Rear half of the gear case in a small forklift's lift drive. It closes over motor, worm and lift gear and must come off for service.

Datum: floor centre; x left, y rearward, z up; mm.

- Front half: joint plane y −33, x −23 to 28.5, top z 91. M2 × 8 screws at (x, z) (−19.5, 63.5), (−19.5, 87.5), (25, 66), (25, 83), with 5 of thread in the front half.
- Worm: 14 across, x 4.7 to 20.7, axis y −33, z 76; thrust up to 19 N.
- Gearmotor on that axis: 16 across from x 2 to −14, then a can 15.5 across, 12 front to rear.
- Lift axle: 3 mm, x 13.8, z 92, rear end y −27.5. Worm wheel 22 across, reaching y −30.5.
- A hex key must reach a screw at x 0, z 87 from behind.
- Plate and lead pass below z 65.75, x −15.5 to 7.
- Chassis at z 60, deck at y −21.5.
- Motor runs warm; 50 a year.

Because the case splits on the worm's axis, this half is a block with open seats, and nothing has to be threaded in from the end. It is 10.4 mm thick and stops 1.1 mm short of the deck.

The gearbox and can seats have 0.1 mm of clearance a side, which holds the motor. The worm has 0.25 mm at each end, and its thrust goes into the end walls. A blind 3.1 mm hole supports the rear end of the lift axle, so the gear is carried on both sides. The outline rises round this hole and the screw at x −19.5, z 87.5, and is cut lower elsewhere.

The screw heads are sunk until 3 mm remains under them, which gives the 5 mm of thread asked for. A slot 4 mm wide lets the hex key through with the cap in place. A recess below clears plate and lead.

The warm motor calls for PETG. It is filament printed on its flat back, so the seats of motor, worm and axle open upward. Only the recesses for the screw heads open downward; each ends in a ledge 0.95 mm wide, which prints without support.

The part in CadQuery (millimetres):

```python
"""Gear cap."""

import math
import cadquery as cq

PLAY = 0.25  # sliding faces, a side
FIT = 0.1  # seats, a side
KEY_AF = 1.5
CLEAR_D = 2.4
SINK_D = 4.3
MODULE = 1
WIDTH = 82
HEIGHT = 113
SEAM_FRONT = 60
ROOM_Y = 41.5
PLATE_FRONT_Z = 65.5
RISE = 35
MAST_Y, MAST_Z0, MAST_Z1 = -56, 9, 108.5
MAST_W = 13.6
LANE = 6.5
NOSE = 8
PITCH = 10
EAR_R = 2.75
WAIST = 0.8
STRAND = 10  # links over the top, and as many under the foot
ANCHOR_Z = 102.5
FORK_PITCH = 11
END_SCREW_Z = 4.2
KEY_WAY = 4
PINION_TEETH = 16
WORM_WHEEL_TEETH = 20
WORM_WHEEL_W = 5
WORM_D = 12
RACK_X = MAST_W / 2 - MODULE
LIFT_X, LIFT_Z = RACK_X + PINION_TEETH * MODULE / 2, 92
BEARER_R = 5  # round the lift axle
BEARER_X = LIFT_X + BEARER_R
PINION_Y, WORM_Y = -52.8, -33
WORM_Z = LIFT_Z - (WORM_WHEEL_TEETH * MODULE + WORM_D) / 2
WORM_X0, WORM_X1 = 4.7, 20.7
LIFT_AXLE_D, LIFT_AXLE_L, LIFT_AXLE_Y = 3, 28, -55.5
MOTOR_X, GEARBOX_D, GEARBOX_L = 2, 16, 16
CAN_D = 15.5
CAN_FLATS = 12
SHAFT_D = 3
CASE_X0 = -23
CASE_X1 = 28.5
CASE_TOP = 91
CAP_Y, CAP_GRIP, CAP_SADDLE, CAP_EAR, CAP_R = -22.6, 3, 87, 6, 1.5
CASE_SCREWS = ((-19.5, 63.5), (-19.5, 87.5), (25, 66), (25, 83))  # x, z
TUNNEL_X0, TUNNEL_X1 = -15.5, 7


def block(x0, x1, y0, y1, z0, z1):
    """A box between six faces."""
    return cq.Workplane("XY", origin=(x0, y0, z0)).box(x1 - x0, y1 - y0, z1 - z0, centered=False)


def across(x):
    """The plane at x, drawn in y and z; it looks toward +x."""
    return cq.Workplane("YZ", origin=(x, 0, 0))


def facing(y):
    """The plane at y, drawn in x and z; it looks toward the fork."""
    return cq.Workplane("XZ", origin=(0, y, 0))


def wrap(start, way, rise=RISE):
    """The pins (y, z) of one strand of the lift chain, which leaves start upward (1) or downward (-1) and lies taut on the mast.

    The lower strand ends at the tensioner, whose screw the hex key must reach.
    """
    noses = [(MAST_Y + s * LANE * math.cos(math.radians(a)), z + rise + s * NOSE * math.sin(math.radians(a))) for s, z in ((1, MAST_Z1 - NOSE), (-1, MAST_Z0 + NOSE)) for a in range(181)]

    def touches(y, z, heading):
        c, s = math.cos(heading), math.sin(heading)
        end = (y + PITCH * c, z + PITCH * s)
        on_lane = noses[-1][1] <= end[1] <= noses[0][1] and abs(end[0] - MAST_Y) < LANE + EAR_R
        return on_lane or any(math.dist(p, end) < EAR_R or 0 < (p[0] - y) * c + (p[1] - z) * s < PITCH and abs((p[1] - z) * c - (p[0] - y) * s) < EAR_R - WAIST for p in noses)

    pins, heading = [start], way * math.pi / 2
    for _ in range(STRAND):  # each link swings in until it lies on the mast
        y, z = pins[-1]
        heading -= 0.3
        for swing in (0.1 ** k for k in range(1, 7)):
            while not touches(y, z, heading + swing):
                heading += swing
        pins.append((y + PITCH * math.cos(heading), z + PITCH * math.sin(heading)))
    return pins


CHAIN_REAR, CHAIN_FRONT = MAST_Y + LANE + EAR_R, MAST_Y - LANE - EAR_R
UPPER = wrap((CHAIN_REAR, ANCHOR_Z), 1)  # from the anchor over the top to the fork: it carries the load
FORK_Z = round(UPPER[-1][1] - FORK_PITCH, 1)
LOWER = wrap((CHAIN_FRONT, FORK_Z), -1)  # from the fork under the foot to the tensioner: it draws the fork down
TENSIONER_Z = round(LOWER[-1][1], 1)
END_SCREWS = (ANCHOR_Z - END_SCREW_Z, TENSIONER_Z + END_SCREW_Z)


def gear_room():
    """The room that the case's front half and this cap leave for motor, worm and lift gear."""
    axis = (WORM_Y, WORM_Z)
    gearbox = across(MOTOR_X + FIT).moveTo(*axis).circle(GEARBOX_D / 2 + FIT).extrude(-GEARBOX_L - 2 * FIT)
    can = (
        across(0).moveTo(*axis).circle(CAN_D / 2 + FIT).extrude(-WIDTH / 2)
        .intersect(across(0).moveTo(*axis).rect(CAN_FLATS + 2 * FIT, CAN_D + 1).extrude(-WIDTH / 2))
    )
    shaft = across(0).moveTo(*axis).circle(SHAFT_D / 2 + 1).extrude(WORM_X0)
    worm = (
        across(WORM_X0 - PLAY).moveTo(*axis)
        .circle(WORM_D / 2 + MODULE + 2 * PLAY)
        .extrude(WORM_X1 - WORM_X0 + 2 * PLAY)
    )
    rear = WORM_Y + WORM_WHEEL_W / 2 + PLAY
    wheel = facing(rear).moveTo(LIFT_X, LIFT_Z).circle((WORM_WHEEL_TEETH + 3) * MODULE / 2).extrude(WORM_WHEEL_W + 3 * PLAY)
    pinion = facing(rear).moveTo(LIFT_X, LIFT_Z).circle((PINION_TEETH + 3) * MODULE / 2).extrude(rear - PINION_Y + PLAY)
    tunnel = block(TUNNEL_X0, TUNNEL_X1, -ROOM_Y, 0, 0, PLATE_FRONT_Z + PLAY)  # over the drive plate and a servo's lead
    return gearbox.union(can).union(shaft).union(worm).union(wheel).union(pinion).union(tunnel)


result = (
    facing(CAP_Y)
    .polyline([
        (CASE_X0, SEAM_FRONT + 2 * PLAY), (CASE_X1, SEAM_FRONT + 2 * PLAY), (CASE_X1, CAP_SADDLE),
        (BEARER_X, LIFT_Z + BEARER_R), (LIFT_X - BEARER_R, LIFT_Z + BEARER_R),
        (0, CAP_SADDLE), (CASE_X0 + 1.5 * CAP_EAR, CAP_SADDLE), (CASE_X0 + CAP_EAR, CASE_TOP), (CASE_X0, CASE_TOP),
    ])
    .close()
    .extrude(CAP_Y - WORM_Y)
    .edges("|Y").fillet(CAP_R)
    .cut(gear_room())
    .cut(facing(LIFT_AXLE_Y + LIFT_AXLE_L + PLAY).moveTo(LIFT_X, LIFT_Z).circle((LIFT_AXLE_D + FIT) / 2).extrude(LIFT_AXLE_L))
    .cut(block(0, CASE_X1, WORM_Y, WORM_Y + WORM_WHEEL_W / 2 + PLAY, CAP_SADDLE, HEIGHT))  # open beside the worm wheel
    .cut(block(-KEY_WAY / 2, KEY_WAY / 2, WORM_Y, CAP_Y, END_SCREWS[1] - KEY_AF, HEIGHT))  # way for the hex key to the screw at x 0, z 87
    .cut(facing(CAP_Y).pushPoints(CASE_SCREWS).circle(CLEAR_D / 2).extrude(CAP_Y - WORM_Y))
    .cut(facing(CAP_Y).pushPoints(CASE_SCREWS).circle(SINK_D / 2).extrude(CAP_Y - WORM_Y - CAP_GRIP))
)
```
